This part joins a robot's column to the bearing on which it turns. Datum: the turning axis and the bearing's upper face, z 0.

1. Inner ring: 80 mm bore, turning face up to 124 mm across. M5 threads on a 97 mm circle at 90, 198, 234, 306 and 342°.
2. Column foot at z 18: M5 threads at (±20, 26.5) and (±47, 50), 5 mm dowels at (±20, 51).
3. Lift screw's lower bearing, 19 x 6 mm, at (0, -25), just under z 18.
4. Rubber buffer, 15 mm across with an M4 stud, on the axis. A 5 mm cable at (0, 31).
5. Column covers: 1.5 mm sheet, 136 x 120 mm outside, R18, feet at z 16. A strip 48 x 1.5 mm at y -55.8, foot at z 15.
6. A fixed collar, 176 mm across, ends at z 7 over a roof at z 4. Keep splashes out.
7. Tilting moment 95 N m. Visible. 150 a year.

Bearing, lift screw and column must stand true to one another, so their seats are cut in one piece of 6061: turned in two set-ups, then milled on both faces. It is powder-coated because it shows. Spigot, bearing seat, dowel holes, the buffer's thread, the seats of the screw heads and the faces that meet ring and column are masked: the spigot has 0.02 mm of play in the ring, and a coat is some 0.08 mm thick.

A spigot 4 mm deep centres it in the ring's 80 mm bore. The hub above is 114 mm across, so it stands on the inner ring only and clears the part that stands still. Five M5 screws take the tilting moment. Even in the least favourable direction, one alone, 85 mm from the hub's far edge, would hold it with 95 / 0.085 = 1.1 kN.

The column is screwed from below, with 6.5 mm of metal over the screw heads, and the heads toward the ring are sunk 5.5 mm. The column can thus be fixed first and the whole set down on the bearing.

Outside the hub the disc is 8 mm thick and 190 mm across. Its skirt hangs to z 6 and overlaps the collar by 1 mm, with 2 mm of radial gap. A groove 2.1 mm wide and 2 mm deep holds the covers' feet without screws.

CAD program (CadQuery, mm):

```python
"""Turntable. z runs up the turning axis; the bearing's upper face, the brief's z 0, lies at z 162 here."""

import math
import cadquery as cq

SHEET = 1.5
CLEAR = {3: 3.4, 4: 4.5, 5: 5.5, 6: 6.6}  # clearance holes by thread
COUNTERBORE = {3: 6.5, 4: 8, 5: 9.5, 6: 11}
PRESS = 0.02
LEAD_IN = 0.5
RING_BORE = 80
RING_H = 22
RING_TRACK = 124
RING_INNER_PCD = 97
RING_HOLES = 10
RING_Z = 140
TABLE_D, TABLE_SKIRT, TABLE_UNDER, TABLE_TOP = 190, 168, 172, 180
BEARINGS = {"698": (8, 19, 6, 11.5), "6805": (25, 37, 7, 28.8), "6905": (25, 42, 9, 30.3), "7000": (10, 26, 8, 16.4)}  # bore, outside, width, inner ring's outside
TIGHT_SEAT = {kind: BEARINGS[kind][1] - PRESS for kind in ("698", "6805", "6905")}  # N7
COLUMN_W = 136
COLUMN_D = 120
COLUMN_R = 18
COVER_GROOVE = 2
STRIP_W = 48
STRIP_Y = -55
STRIP_Z = (177, 536)
SPINE_SCREWS = [(20, 26.5), (47, 50)]
SPINE_DOWELS = [(20, 51)]
SCREW_Y = -25
BUFFER_SINK = 5


def both_sides(points):
    return [(side * x, y) for x, y in points for side in (-1, 1)]


def polar(r, angle, at=(0, 0)):
    return at[0] + r * math.cos(math.radians(angle)), at[1] + r * math.sin(math.radians(angle))


def footprint(w, length, r, inset=0):
    """The column's rounded outline, sunk into the table's top by the groove's depth."""
    return (
        cq.Workplane("XY", origin=(0, 0, TABLE_TOP))
        .rect(w - 2 * r, length - 2 * r)
        .offset2D(r - inset)
        .extrude(-COVER_GROOVE)
    )


INNER_RING_SCREWS = [polar(RING_INNER_PCD / 2, 90 + k * 360 / RING_HOLES) for k in range(RING_HOLES)]
TABLE_SCREWS = [INNER_RING_SCREWS[k] for k in (0, 3, 4, 6, 7)]  # clear of the column, so that it comes off whole with the turntable
SPINE_SCREW_SEAT = 173.5
TABLE_CABLE_HOLE = (0, 31)

ring_top, r = RING_Z + RING_H, TABLE_D / 2
table = (
    cq.Workplane("XZ")
    .polyline([
        (0, ring_top - 4), (RING_BORE / 2 - 0.01, ring_top - 4), (RING_BORE / 2 - 0.01, ring_top), (RING_TRACK / 2 - 5, ring_top), (RING_TRACK / 2 - 5, TABLE_UNDER),
        (r - 5, TABLE_UNDER), (r - 5, TABLE_SKIRT), (r, TABLE_SKIRT), (r, TABLE_TOP), (0, TABLE_TOP),
    ])
    .close()
    .revolve(360, (0, 0, 0), (0, 1, 0))
)

table = (
    table.faces(">Z").workplane(origin=(0, 0, TABLE_TOP))
    .pushPoints([(0, SCREW_Y)])
    .cboreHole(14, TIGHT_SEAT["698"], BEARINGS["698"][2] + 0.5)  # lower bearing of the ball screw
    .edges(cq.selectors.NearestToPointSelector((0, SCREW_Y, TABLE_TOP)))
    .chamfer(LEAD_IN)
)

table = (
    table.faces(">Z").workplane(origin=(0, 0, TABLE_TOP))
    .pushPoints(TABLE_SCREWS).cboreHole(CLEAR[5], COUNTERBORE[5], 5.5)
    .pushPoints(both_sides(SPINE_SCREWS)).hole(CLEAR[5])
    .pushPoints(both_sides(SPINE_DOWELS)).hole(5 - PRESS, 6.2)
    .pushPoints([TABLE_CABLE_HOLE]).hole(14)
    .pushPoints([(0, 0)]).cboreHole(4, 16, BUFFER_SINK, 18)
)

spine_screw_heads = (
    cq.Workplane("XY", origin=(0, 0, SPINE_SCREW_SEAT))
    .pushPoints(both_sides(SPINE_SCREWS))
    .circle(COUNTERBORE[5] / 2)
    .extrude(-30)
)
table = table.cut(spine_screw_heads)

groove = footprint(COLUMN_W, COLUMN_D, COLUMN_R, -0.25).cut(footprint(COLUMN_W, COLUMN_D, COLUMN_R, SHEET + 0.35))
table = table.cut(groove)  # the covers stand in it

strip_slot = (
    cq.Workplane("XY", origin=(0, 0, STRIP_Z[0]))
    .center(0, STRIP_Y - SHEET / 2 + 0.15)
    .slot2D(STRIP_W + 3, 2.1)
    .extrude(TABLE_TOP - STRIP_Z[0])
)
table = table.cut(strip_slot)

result = table
```
